Two upright walls join a robot's lifting carriage to its elbow, 500 mm in front; this is one of them. Zero is the carriage's front face and lower edge, and the carriage is 330 mm high. At the elbow the wall meets a round housing band from 132 to 227 mm up. An upper tie plate, 237 to 249 mm up, and the lug under it, from 215 mm, stick out sideways through the wall as far as 170 mm forward. A lower tie, 20 to 32 mm up, also sticks out as far as 170 mm, then runs between the walls to 217 mm. Both ties are bolted to lugs on the carriage; the wall only butts against the carriage and is not welded to it. Each wall carries 0.3 kN m at the elbow and 0.6 kN m at the root. The shop needs 120 a year.

The wall is all outline, so it is laser cut from 10 mm S235 and welded to the ties, the band and the plates between the walls.

Its top is level with the carriage's at the root and slopes down to the band at the elbow, where the wall is 95 mm high. There the stress is 300,000 / (10 × 95²/6) = 20 MPa.

A notch lets tie and lug through. Its lower edge leaves 3 mm under the lug, and its upper edge lies on the tie for welding. Farther forward the notch rises, leaving a neck 53 mm high. The ties' middles are 217 mm apart, so the root moment pulls with 2.8 kN. If the neck took all of it, 60 mm off its middle, it would see about 41 MPa. The wall's lower rear is cut away to clear the lower tie's ears, and the wall meets that tie only where it is narrow.

The model, in OpenSCAD:

```openscad
// Arm side. x runs forward from the robot's swing axis and y up from the floor; the brief's zero is at x = 230, y = 2360.

$fn = 96;

ELBOW_X = 730;
CARRIAGE_Z = 2525;
CARRIAGE_H = 330;
CARRIAGE_X = 210;
CARRIAGE_T = 20;
CARRIAGE_FOOT = CARRIAGE_Z - CARRIAGE_H / 2;
CARRIAGE_TOP = CARRIAGE_Z + CARRIAGE_H / 2;
CARRIAGE_FACE = CARRIAGE_X + CARRIAGE_T;
SHIM_T = 2;
LUG_T = 20;
LUG_ZS = [CARRIAGE_FOOT - SHIM_T, 2575];
ARM_HALF = 125;
ARM_WALL = 10;
ARM_SHOULDER = 513;
ARM_SLOPE_END = 685;
ARM_TOP = 2587;
ARM_UNDER = 2492;
ARM_IN = ARM_HALF - ARM_WALL;
TIE_T = 12;
WINDOW_FRONT = 400;
WINDOW_TOP = 2465;
LOWER_TIE_Z = LUG_ZS[0] + LUG_T + SHIM_T;
WEDGE_APEX = ELBOW_X - 168;
WEDGE_REAR = WEDGE_APEX - ARM_IN;
UPPER_TIE_Z = LUG_ZS[1] + LUG_T + SHIM_T;

rear = CARRIAGE_FACE;
tie_top = UPPER_TIE_Z + TIE_T;
slot = LUG_ZS[1] - 3;

function xy(c) = [c[0], c[1]];
function unit(v) = v / norm(v);

// Points of the arc of radius r that rounds corner p between its neighbours a and b.
function arc(a, p, b, r) =
    let (
        u = unit(a - p),
        v = unit(b - p),
        half = acos(u * v) / 2,
        centre = p + unit(u + v) * r / sin(half),
        from = p + u * r / tan(half) - centre,
        to = p + v * r / tan(half) - centre,
        start = atan2(from[1], from[0]),
        turn = atan2(to[1], to[0]) - start,
        sweep = turn - 360 * round(turn / 360),
        steps = ceil(abs(sweep) * $fn / 360)
    )
    [for (i = [0 : steps])
        centre + r * [cos(start + sweep * i / steps), sin(start + sweep * i / steps)]];

// An outline through [x, y] or [x, y, radius].
module rounded(corners) {
    n = len(corners);
    polygon([
        for (i = [0 : n - 1])
            let (c = corners[i])
            each len(c) > 2
                ? arc(xy(corners[(i + n - 1) % n]), xy(c), xy(corners[(i + 1) % n]), c[2])
                : [c]
    ]);
}

linear_extrude(height = ARM_WALL)
    rounded([
        [rear, CARRIAGE_TOP],
        [ARM_SHOULDER, CARRIAGE_TOP, 20],
        [ARM_SLOPE_END, ARM_TOP, 20],
        [ELBOW_X, ARM_TOP],
        [ELBOW_X, ARM_UNDER],
        [WEDGE_REAR, ARM_UNDER],
        [WEDGE_REAR, LOWER_TIE_Z + 4],
        [WINDOW_FRONT, LOWER_TIE_Z - 10],
        [WINDOW_FRONT, WINDOW_TOP, 6],
        [rear + 10, WINDOW_TOP],
        [rear, WINDOW_TOP + 10],
        [rear, slot - 10],
        [rear + 10, slot],
        [WINDOW_FRONT, slot],
        [WINDOW_FRONT, tie_top + 28, 6],
        [WINDOW_FRONT - 38, tie_top + 28, 6],
        [WINDOW_FRONT - 38, tie_top],
        [rear, tie_top]
    ]);
```
